Tools bolt to the robot through this part. Its tool face is the datum.

Tool side, fixed by tools in use: six M8 threads and two opposite 8 H7 dowel holes midway between threads, all on a 95 mm circle. Tool screws enter up to 15 mm, dowels up to 12.

Robot side: the reducer's output face lies 33 mm above the datum. It is a 61.97 mm disc with eight M8 threads, 12 deep, on a 42 mm circle. Round it, the reducer's fixed case begins 35 mm above the datum.

The axis is set to zero with an 8 mm gauge pin, pushed up into a hole in the wrist at 58 mm radius, midway between two tool threads. Load: 25 kg, and 62.3 N m about the axis. Tools are changed often, near hot scale. Keep it light, as it hangs at the arm's end. 400 a year.

Everything lies round one axis, so the flange is turned. C45 steel is chosen because its threads and dowel holes must outlast many tool changes; nickel plating keeps them from rusting.

- The rim is 112 mm across and 25 thick. The M8 threads are 15 deep and their drilled holes 17.5, so 7.5 mm of metal stays behind them.
- A well of 74 mm, 13 deep, takes the eight M8 heads 5 mm below the tool face and saves weight.
- A shallow recess of 62 mm centres the flange on the output disc. Its 76 mm collar ends 34.5 mm above the datum, half a millimetre short of the fixed case.
- The gauge pin's circle lies just outside the rim, so an 8 mm notch through the edge is enough.

At 62.3 N m each output screw has to hold 62.3 / 0.021 / 8 = 370 N by friction, which is little for M8. A 24 mm hole runs through the middle.

The part in build123d (millimetres):

```python
"""Tool flange."""

import math
from functools import cache
from typing import NamedTuple
from build123d import *

PIPE = 9.73  # ISO 7-1 pipe thread 1/8
PITCH = {3: 0.5, 4: 0.7, 5: 0.8, 6: 1, 8: 1.25, PIPE: 0.907, 10: 1.5, 12: 1.75}
CLEARANCE = {3: 3.4, 4: 4.5, 5: 5.5, 6: 6.6, 8: 9, 10: 11, 12: 13.5}
CAP_HEAD = {3: (5.5, 2.5), 4: (7, 3), 5: (8.5, 4), 6: (10, 5), 8: (13, 6), 10: (16, 8), 12: (18, 10)}  # ISO 4762: head, key
LEAD_IN = 0.5
ZERO_PIN = 8  # each axis is at zero where a gauge pin enters the holes or notches of both its links


class Holes(NamedTuple):
    """Like holes in one face, whose normal points out of the metal."""
    face: Plane
    points: list
    d: float
    depth: float
    kind: str = "drill"
    through: bool = False
    sunk: tuple = (0, 0)  # counterbore: diameter, depth
    way: float = 0  # the tap drill runs on to this depth


def tapped(face, points, size, depth, through=False):
    return Holes(face, points, size, depth, "tap", through)


def zero_notch(face, r, angle, depth=8):
    return Holes(face, [polar(r, angle)], ZERO_PIN, depth, "notch")


def passing(face, points, size, depth, sunk=0):
    return Holes(face, points, CLEARANCE[size], depth, "drill", True, (math.ceil(CAP_HEAD[size][0] * 1.1), sunk))


def below(z, x=0, y=0):
    return Plane((x, y, z), x_dir=(1, 0, 0), z_dir=(0, 0, -1))


def polar(r, angle):
    return r * math.cos(math.radians(angle)), r * math.sin(math.radians(angle))


def circle_of(count, d, start=0):
    return [polar(d / 2, start + 360 * k / count) for k in range(count)]


FLANGE_DOWN = 165
WRIST_FLOOR = -80
J4_LENGTH = 52
J4_ZERO = (58, 150)  # radius and angle
J4_OUTPUT_TAPS = tapped(below(-J4_LENGTH), circle_of(8, 42, 22.5), 8, 12)
FLANGE_D, FLANGE_H, FLANGE_RIM, FLANGE_WELL, J4_OUTPUT_D = 112, FLANGE_DOWN + WRIST_FLOOR - J4_LENGTH, 25, (74, 13), 62  # the well takes the screw heads and saves weight
FLANGE_HOLES = {
    "tool": tapped(below(0), circle_of(6, 95), 8, 15),
    "dowels": Holes(below(0), circle_of(2, 95, 90), 8, 12, "ream"),
    "output": passing(below(FLANGE_WELL[1]), J4_OUTPUT_TAPS.points, 8, FLANGE_H - FLANGE_WELL[1]),
    "zero": zero_notch(below(0), J4_ZERO[0], -J4_ZERO[1], FLANGE_RIM + 1),
}


class Turned(NamedTuple):
    outside: list
    inside: list = []
    groove: tuple = ()  # diameter, from, to
    thread: tuple = ()  # diameter, pitch, from, to


def stepped(start, *steps, bore=False):
    """A flank through (diameter, up to z) steps, with a lead-in on every edge that stands out."""
    way, flank = 2 * LEAD_IN * (1 if bore else -1), []
    for k, (d, end) in enumerate(steps):
        opens, closes = (d > 0 and (not 0 <= n < len(steps) or (steps[n][0] - d) * way > 1.5) for n in (k - 1, k + 1))
        flank += [(d + way, start), (d, start + LEAD_IN)] if opens else [(d, start)]
        flank += [(d, end - LEAD_IN), (d + way, end)] if closes else [(d, end)]
        start = end
    return flank


TOOL_FLANGE = Turned(stepped(0, (FLANGE_D, FLANGE_RIM), (76, FLANGE_H + 1.5)), stepped(0, FLANGE_WELL, (24, FLANGE_H), (J4_OUTPUT_D, FLANGE_H + 1.5), bore=True))


def outline(points):
    """A polygon through (x, y), or (x, y, r) where the corner is rounded."""
    with BuildSketch(mode=Mode.PRIVATE) as sketch:
        with BuildLine():
            Polyline(*[p[:2] for p in points], close=True)
        make_face()
        for x, y, r in (p for p in points if len(p) == 3):
            fillet(sketch.vertices().sort_by_distance((x, y, 0))[0], r)
    return sketch.face()


def turned(profile, on=Plane.XY, mode=Mode.ADD):
    """Revolves a closed profile of (r, z) about the normal of a plane."""
    return revolve(on.location * Plane.XZ.location * outline(profile), Axis(on.origin, on.z_dir), mode=mode)


def solid_of(flank, on=Plane.XY, mode=Mode.ADD):
    """Revolves a flank of (r, z), closed to the axis at both ends."""
    return turned([(0, flank[0][1]), *flank, (0, flank[-1][1])], on, mode)


def ring(bore, d, z0, z1, on=Plane.XY, mode=Mode.ADD):
    return turned([(bore / 2, z0), (d / 2, z0), (d / 2, z1), (bore / 2, z1)], on, mode)


def hole_flank(h):
    r, beyond = h.d / 2, 0.6 * h.through
    if h.kind == "tap" and not h.through:
        core = r - PITCH[h.d] / 2
        bottom = [(core, -h.way), (0.4, -h.way - 0.6 * (core - 0.4))] if h.way else [(core, -h.depth - 2 * PITCH[h.d])]
        return [(r, 0), (r, -h.depth), (core, -h.depth), *bottom]
    if h.kind == "bore":
        return [(r + LEAD_IN, 0), (r, -LEAD_IN), (r, -h.depth - beyond)]
    if h.kind == "countersink":
        return [(h.sunk[0] / 2, 0), (r, r - h.sunk[0] / 2), (r, -h.depth - beyond)]
    if h.sunk[1]:
        return [(h.sunk[0] / 2, 0), (h.sunk[0] / 2, -h.sunk[1]), (r, -h.sunk[1]), (r, -h.depth - beyond)]
    return [(r, 0), (r, -h.depth - beyond)]


def drill(*groups):
    cutters = []
    for h in groups:
        cutter = solid_of(hole_flank(h), mode=Mode.PRIVATE)
        cutters += [h.face.location * Pos(*p) * cutter for p in h.points]
    add(cutters, mode=Mode.SUBTRACT)


def turn(shape, *holes):
    """Adds a turned body with its groove and holes."""
    inside = shape.inside or [(0, shape.outside[0][1]), (0, shape.outside[-1][1])]
    turned([(d / 2, z) for d, z in shape.outside + inside[::-1]])
    if shape.groove:
        ring(shape.groove[0], shape.groove[0] + 5, *shape.groove[1:], mode=Mode.SUBTRACT)
    if holes:
        drill(*holes)


@cache
def make_tool_flange():
    with BuildPart() as flange:
        turn(TOOL_FLANGE, *FLANGE_HOLES.values())
    return flange.part


result = make_tool_flange()
```
